A long tubular drive shaft in a robot's forearm needs a rear end that carries its bearing and its belt pulley. Datum: the rear end face, z forward.

- 0 to 9: ball bearing, bore 30, bonded on.
- 13 to 39: aluminium pulley, bore 30, with a low key of 8 × 5 × 20 centred at 26 and a set screw on the key.
- From 42 on, the part turns inside a bore of 34.
- From 64 on, it continues as a steel tube, 32 across with a 3 mm wall, to which it is joined for good.
- A slowly turning tube, 20 across, runs through the whole part and must not touch it.
- Torque 22 Nm at the peak, 2,300 rpm.
- One per robot, 120 a year.

Welding is the simplest lasting joint to the tube, and it settles the material: S235 welds without preheating. The part is turned from both ends.

A spigot 25.8 mm across and 20 mm long centres it in the tube's 26 mm bore. Before that comes a 32 mm collar, flush with the tube and 1 mm clear of the bore that it turns in. The weld between them lies in that bore too, and a bead can stand 1 mm proud, so it must be turned flush. The collar's 25 mm keep the weld's heat away from the seat, and its step at z = 39 locates the pulley.

Bearing and pulley share one ground seat of 29.97 mm. The through bore of 22 mm leaves 1 mm round the inner tube. Peak torque gives only 6 MPa in the 30/22 section.

The weak spot is the key seat. It is 3.1 mm deep in a 4 mm wall, which leaves 0.9 mm under the key. The low key form helps, but the set screw that presses there must be tightened with care, and the seat tested.

CAD program (build123d, mm):

```python
"""Rear stub."""

from typing import NamedTuple
from build123d import *

X, Y, Z = Vector(1, 0, 0), Vector(0, 1, 0), Vector(0, 0, 1)
LOW = (Align.CENTER, Align.CENTER, Align.MIN)
HIGH = (Align.CENTER, Align.CENTER, Align.MAX)
STOCK = 3  # on machined faces of castings
SNUG = 0.01  # k5 seats under inner rings that are pressed on; the rear stub has none
BOND = 0.03  # play of keyed hubs, outer rings and the rear stub's bearing, filled with retaining compound
PITCH = {3: 0.5, 4: 0.7, 5: 0.8, 6: 1, 8: 1.25, 10: 1.5, 12: 1.75, 16: 2, 20: 2.5}


class Key(NamedTuple):
    width: float
    height: float
    length: float
    sunk: float  # into the shaft
    hub: float  # depth of the hub's keyway


KEYS = {22: Key(6, 6, 20, 3.5, 2.8), 35: Key(10, 8, 48, 5, 3.3),  # by the shaft's diameter: DIN 6885-1
        30: Key(8, 5, 20, 3.1, 2), 45: Key(14, 6, 22, 4, 2.1)}  # DIN 6885-3, the low form, on hollow shafts
LONG_KEY = KEYS[45]._replace(length=70)  # for the drive stub, not for this part


def plane(point, axis, toward=None):
    """The plane through a point and square to an axis."""
    return Plane(point, x_dir=toward or (Y if abs(Vector(axis).X) > 0.9 else X), z_dir=axis)


def at(point, axis=Z, toward=None):
    return plane(point, axis, toward).location


class Facing(NamedTuple):
    """A flat that runs out on all sides. The axis of every feature points out of the metal."""
    at: tuple
    axis: Vector
    size: tuple
    over: float = STOCK


class LeadIn(NamedTuple):
    """The chamfer at the far end of a bore."""
    at: tuple
    axis: Vector
    d: float
    size: float


class Ring(NamedTuple):
    """A flat between two diameters, with the spigot that it leaves standing."""
    at: tuple
    axis: Vector
    d: float
    outside: float
    over: float
    lead: tuple = None  # the spigot's height and its chamfer


class Pocket(NamedTuple):
    at: tuple
    axis: Vector
    size: tuple
    r: float
    depth: float = 0
    over: float = 0


class Holes(NamedTuple):
    """kind: drill, ream or tap (depth is then the thread's); head: counterbore, across and deep."""
    points: list
    axis: Vector
    d: float
    depth: float
    kind: str = "drill"
    through: bool = False
    head: tuple = None
    over: float = 0
    fine: float = 0

    @property
    def pitch(self):
        return self.fine or PITCH[self.d]


def pilot(f):
    """The drilled hole under a tap or reamer: across and deep."""
    if f.kind == "tap":
        return round(f.d - f.pitch + 0.01, 1), f.depth + 3 * f.pitch
    return round(f.d - (0.5 if f.d > 13 else 0.2), 1), f.depth + 0.6


def cut(*features):
    """Takes machined features out of the part that is being built."""
    for f in features:
        if isinstance(f, Holes):
            with Locations(*[at(p, f.axis) for p in f.points]):
                Cylinder(f.d / 2, f.depth + 3 * f.through, align=HIGH, mode=Mode.SUBTRACT)
                if f.kind != "drill" and not f.through:
                    Cylinder(pilot(f)[0] / 2, pilot(f)[1], align=HIGH, mode=Mode.SUBTRACT)
                if f.head:
                    Cylinder(f.head[0] / 2, f.head[1], align=HIGH, mode=Mode.SUBTRACT)
                if f.over:
                    Cylinder((f.head[0] if f.head else f.d) / 2, f.over, align=LOW, mode=Mode.SUBTRACT)
        elif isinstance(f, Facing):
            with Locations(at(f.at, f.axis)):
                Box(*f.size, f.over + 10, align=LOW, mode=Mode.SUBTRACT)
        elif isinstance(f, LeadIn):
            spin([(0, -f.size - 1), (f.d - 2, -f.size - 1), (f.d + 2 * f.size + 2, 1), (0, 1)], plane(f.at, f.axis), Mode.SUBTRACT)
        elif isinstance(f, Ring):
            top = [(f.d, f.lead[0] - f.lead[1]), (f.d - 2 * f.lead[1] - 1, f.lead[0] + 0.5), (f.d - 2 * f.lead[1] - 1, f.over)] if f.lead else [(f.d, f.over)]
            spin([(f.outside + 2, f.over), (f.outside + 2, 0), (f.d, 0), *top], plane(f.at, f.axis), Mode.SUBTRACT)
        elif isinstance(f, Pocket):
            with BuildSketch(plane(f.at, f.axis).offset(-f.depth)) as outline:
                SlotOverall(max(f.size), min(f.size), rotation=90 * (f.size[1] > f.size[0])) if 2 * f.r == min(f.size) else RectangleRounded(*f.size, f.r)
            extrude(outline.sketch, f.depth + f.over + 1, mode=Mode.SUBTRACT)
        else:
            mouth = [(f.d, -f.lead), (f.d + 2 * f.lead + 1, 0.5)] if f.lead else [(f.d, f.over + 1)]
            spin([(0, -f.depth), (f.d, -f.depth), *mouth, (0, mouth[-1][1])], plane(f.at, f.axis), Mode.SUBTRACT)


def spin(corners, on=Plane.XY, mode=Mode.ADD):
    """A body of revolution from corners (diameter, height)."""
    with BuildSketch(Plane(on.origin, x_dir=on.x_dir, z_dir=-on.y_dir)) as half:
        Polygon(*[(d / 2, z) for d, z in corners], align=None)
    revolve(half.sketch, Axis(on.origin, on.z_dir), mode=mode)


def steps(start, *lands, inside=False, lead=0.5):
    """The line of a turned piece from lands (diameter, where it ends), with a lead-in on each outside edge."""
    line, way, z0 = [], 1 if inside else -1, start
    for k, (d, z1) in enumerate(lands):
        edge = [not 0 <= j < len(lands) or way * (lands[j][0] - d) > 2 * lead + 0.5 for j in (k - 1, k + 1)]
        ramp = [0 <= j < len(lands) and 0.1 < way * (d - lands[j][0]) < 0.5 for j in (k - 1, k + 1)]
        line += [(d + 2 * way * lead, z0), (d, z0 + lead)] if edge[0] and d else [(d, z0 + ramp[0])]
        line += [(d, z1 - lead), (d + 2 * way * lead, z1)] if edge[1] and d else [(d, z1 - ramp[1])]
        z0 = z1
    return line


class Turned(NamedTuple):
    outside: list
    inside: list = None


def turn(shape):
    spin(shape.outside + (shape.inside or [(0, shape.outside[0][1]), (0, shape.outside[-1][1])])[::-1])


def key_seat(d, z, over=0, size=None):
    size = size or KEYS[d]
    return Pocket((d / 2, 0, z), X, (size.width, size.length), size.width / 2, size.sunk, over)


BEND_SEAL = (35, 62, 7)
B6009 = (45, 75, 16)
B6306 = (30, 72, 19)


def make_turned(shape, *features):
    with BuildPart() as piece:
        turn(shape)
        cut(*features)
    return piece.part


PULLEY = (2, 4, 26)  # boss, flange, teeth end here
MITRE_BACK = 55
WEB = (-66, -46)
GUIDE = (20, 1, 1260)  # the slowly turning inner tube, which leads cables through the shafts: across, wall, long
ROLL_X = (-92, 930)  # the two ends, along the forearm, of the hollow shaft that this one turns in
STUB_SEAL = (GUIDE[0], 26, 4)
SEAL_RING = (30, BEND_SEAL[0], 13)  # hardened and ground: the track of the bend shaft's seal, and the shoulder of its front bearing
ROLL_TUBE, BEND_TUBE, STUB_COLLAR, STUB_SPIGOT = (50, 4), (32, 3), 25, 20
STUB_SEATS = {"roll_stub": WEB[0] + B6009[2] - ROLL_X[0], "drive_stub": 85, "rear_stub": 39, "front_stub": MITRE_BACK + B6306[2] + SEAL_RING[2] - 26}
STUB_HUBS = {"roll_stub": PULLEY[2], "drive_stub": STUB_SEATS["drive_stub"], "rear_stub": STUB_SEATS["rear_stub"], "front_stub": MITRE_BACK - 26}
STUB_KEYS = {"roll_stub": key_seat(45, 13), "drive_stub": key_seat(45, 40, size=LONG_KEY), "rear_stub": key_seat(30, 26), "front_stub": key_seat(30, 17)}


def stub(name):
    """The end of a long shaft, welded into its tube between centres. The two long ones are bored from both ends, a little wider from the rear."""
    (tube, wall), d, bore = (ROLL_TUBE, 45, 34) if name in ("roll_stub", "drive_stub") else (BEND_TUBE, 30, 22)
    seat, end = STUB_SEATS[name], STUB_SEATS[name] + STUB_COLLAR + STUB_SPIGOT
    bearing_ = [(d + SNUG, seat)] * (STUB_HUBS[name] < seat)
    hollow = [(bore, seat), (bore + 0.4, end)] if name in ("drive_stub", "front_stub") else [(bore, end)]
    return Turned(steps(0, (d - BOND, STUB_HUBS[name]), *bearing_, (tube, end - STUB_SPIGOT), (tube - 2 * wall - 0.2, end), lead=0.3), steps(0, *[STUB_SEAL[1:]] * (name == "front_stub"), *hollow, inside=True, lead=0.3))


name = "rear_stub"

result = make_turned(stub(name), STUB_KEYS[name])
```
